Between a steel cam and the snap ring that retains it on its hub, we need a bearing face. The cam turns with the hub but may sit 0.3 mm off centre, so it rubs in a small circle once a turn, at 3,000 rpm mean, in grease.

Measure from the cam's face, z = 0. The hub is 26 mm in diameter. The snap ring's near face is at z = 1.16 when pushed outwards, and its eyes reach 33.7 mm diameter. The cam's bore opens to 27.2 mm at the face, and tool holes in that face begin 17.3 mm from the centre; they should stay open when the cam is centred. Allow 200 N of axial push, and keep at least 0.1 mm of free play so that the cam can float. 10,000 pieces a year.

Without a washer the snap ring's gap and eyes would rub on the cam. A plain flat ring gives an unbroken face, and brass runs against steel in grease without seizing.

The outside diameter has a narrow window: over 33.7 mm to back the snap ring's eyes, under 34.6 mm to leave the tool holes open. It is 34 mm. The 26.2 mm bore slips over the hub with 0.1 mm all round, so the washer stays centred on the hub and the cam does the wandering.

At 1 mm thick it leaves 0.16 mm of free play. The face beyond the cam's bore is π/4 x (34² - 27.2²) = 327 mm², so 200 N presses it with 0.6 MPa, which is light for brass.

C260 strip is pierced and blanked in one stroke of a compound die, with no machining after it, only tumbling to take off the burr.

The model, in OpenSCAD:

```openscad
// Thrust washer.

$fn = 96;

washer_d = 34;
washer_bore = 26.2;
washer_thickness = 1;

eps = 0.01;

module washer() {
    difference() {
        cylinder(d = washer_d, h = washer_thickness);
        translate([0, 0, -eps])
            cylinder(d = washer_bore, h = washer_thickness + 2 * eps);
    }
}

washer();
```
